This is the closing disc of a DN150 butterfly valve, for water at up to 80 °C. It turns 90 degrees inside a rubber seat with a 145.3 mm bore and should squeeze that rubber by about 0.6 mm a side. Two flats in the rubber, 69.6 mm above and below the pipe's axis, seal against its ends and want about 0.9 mm of squeeze.

From above comes the driving shaft: 18 mm, with a 14 mm square that ends 50 mm from the axis. From below comes a fixed 18 mm shaft, also ending at 50 mm. The disc turns on it in a bush 20 mm outside and 20 mm long.

Shut, it holds 10 bar, and 11 in test. The shaft may put 90 N m into it. Open, it should block as little of the flow as it can. Cost counts against stainless. We make 6,000 a year.

At 11 bar the disc carries 18.5 kN between its two shafts. A lens 15 mm thick in the middle takes that at about 81 MPa. Hubs 39 mm across stand only where the shafts enter and run to a point 28 mm from the axis, so the middle of the flow meets just the lens.

It is sand cast in ductile iron, which yields rather than cracks at the socket's 1 mm corners, and epoxy coated against rust.

The rim is turned to 146.5 mm with a crown 7 mm wide, which wipes into the rubber instead of scraping it. The hub ends are faced 141 mm apart, 0.9 mm a side more than the flats.

The square socket is blind, so it is broached from a 15 mm pilot hole into a 20 mm undercut, where the chips break off. The bush's seat is reamed 22 mm deep: the bush sits 0.5 mm under flush, and the reamer's lead has room beyond it.

The part in FreeCAD (millimetres):

```python
"""Disc."""

from math import radians, sqrt, tan

import FreeCAD as App
import Part
from FreeCAD import Vector

STOCK = 2.5  # of the castings
RING_D = 214
DISC_D, RIM_T, CROWN = 146.5, 7, 1.5
RUN_OUT_R, RUN_OUT_Y = 72.5, 11  # where the turned rim runs out on the hubs
HUB_D, HUB_Z, HUB_SHOULDER_Z, HUB_POINT_Z, HUB_R, HUB_BLEND = 39, 70.5, 42, 28, 8, 6
DISC_T = 15
SHAFT_D = 20
CORE_D = 19.5
SQUARE = 14
SQUARE_R = 1
SOCKET_L, PILOT_D, PILOT_L, UNDERCUT_D, UNDERCUT_W = 19.5, 15, 24, 20, 4
REAMED_L = 22  # the seat in the disc, with room for the reamer's lead

ORIGIN = Vector(0, 0, 0)
Y_AXIS = Vector(0, 1, 0)
Z_AXIS = Vector(0, 0, 1)


def square_socket():
    """Broached from a pilot hole into an undercut, where the chips break off and fall free."""
    pilot = Part.makeCylinder(PILOT_D / 2, PILOT_L, Vector(0, 0, HUB_Z - PILOT_L))
    square = Part.makeBox(
        SQUARE, SQUARE, SOCKET_L, Vector(-SQUARE / 2, -SQUARE / 2, HUB_Z - SOCKET_L)
    )
    square = square.makeFillet(SQUARE_R, [e for e in square.Edges if e.BoundBox.ZLength > 1])
    undercut = Part.makeCylinder(
        UNDERCUT_D / 2, UNDERCUT_W, Vector(0, 0, HUB_Z - SOCKET_L - UNDERCUT_W)
    )
    return pilot.fuse([square, undercut]).removeSplitter()


def bush_seat(angle=118):
    """A reamed seat up from the lower hub's face, over a drilled hole that ends in a cone."""
    profile = [
        (0, 0),
        (SHAFT_D / 2, 0),
        (SHAFT_D / 2, REAMED_L),
        (CORE_D / 2, REAMED_L),
        (CORE_D / 2, PILOT_L),
        (0, PILOT_L + CORE_D / 2 / tan(radians(angle / 2))),
        (0, 0),
    ]
    wire = Part.makePolygon([Vector(x, 0, z - HUB_Z) for x, z in profile])
    return Part.Face(wire).revolve(ORIGIN, Z_AXIS, 360)


def disc_casting():
    rim, rise = DISC_D / 2 + STOCK, (DISC_T - RIM_T) / 2
    lens_r = DISC_D**2 / (8 * rise) + rise / 2
    lens_rim = rim + 2 * HUB_BLEND

    def lens_y(x):
        return sqrt(lens_r**2 - x**2) - lens_r + DISC_T / 2

    # A lens with spherical faces, and two hubs blended into it
    bottom = Vector(0, -DISC_T / 2, 0)
    bottom_mid = Vector(lens_rim / 2, -lens_y(lens_rim / 2), 0)
    bottom_rim = Vector(lens_rim, -lens_y(lens_rim), 0)
    top_rim = Vector(lens_rim, lens_y(lens_rim), 0)
    top_mid = Vector(lens_rim / 2, lens_y(lens_rim / 2), 0)
    top = Vector(0, DISC_T / 2, 0)
    wire = Part.Wire([
        Part.Arc(bottom, bottom_mid, bottom_rim).toShape(),
        Part.LineSegment(bottom_rim, top_rim).toShape(),
        Part.Arc(top_rim, top_mid, top).toShape(),
        Part.LineSegment(top, bottom).toShape(),
    ])
    lens = Part.Face(wire).revolve(ORIGIN, Y_AXIS, 360)

    wire = Part.makePolygon([
        Vector(0, 0, HUB_POINT_Z),
        Vector(HUB_D / 2, 0, HUB_SHOULDER_Z),
        Vector(HUB_D / 2, 0, DISC_D),
        Vector(0, 0, DISC_D),
        Vector(0, 0, HUB_POINT_Z),
    ])
    hub = Part.Face(wire).revolve(ORIGIN, Z_AXIS, 360)
    shoulder = [
        e for e in hub.Edges
        if all(abs(v.Z - HUB_SHOULDER_Z) < 1e-6 for v in e.Vertexes)
    ]
    hub = hub.makeFillet(HUB_R, shoulder)

    casting = lens.fuse(hub).fuse(hub.mirror(ORIGIN, Z_AXIS))
    blended = [
        e for e in casting.Edges
        if not e.Degenerated
        and isinstance(e.Curve, Part.BSplineCurve)
        and abs(e.CenterOfMass.z) < HUB_Z + STOCK
    ]
    return casting.makeFillet(HUB_BLEND, blended)


edge = DISC_D / 2 - CROWN
# The crowned rim wipes into the rubber
crown = Part.Arc(
    Vector(0, -RIM_T / 2, edge), Vector(0, 0, DISC_D / 2), Vector(0, RIM_T / 2, edge)
).toShape()
run_out = Part.makePolygon([
    Vector(0, RIM_T / 2, edge),
    Vector(0, RUN_OUT_Y, RUN_OUT_R),
    Vector(0, HUB_D, RUN_OUT_R),
    Vector(0, HUB_D, 0),
    Vector(0, -HUB_D, 0),
    Vector(0, -HUB_D, RUN_OUT_R),
    Vector(0, -RUN_OUT_Y, RUN_OUT_R),
    Vector(0, -RIM_T / 2, edge),
])
turned = Part.Face(Part.Wire([crown] + run_out.Edges)).revolve(ORIGIN, Y_AXIS, 360)

# Faced hubs: the drive square above, the bush's seat below
faced = Part.makeBox(RING_D, RING_D, 2 * HUB_Z, Vector(-RING_D / 2, -RING_D / 2, -HUB_Z))
result = disc_casting().common(turned).common(faced).cut(square_socket()).cut(bush_seat())
Part.show(result)
```
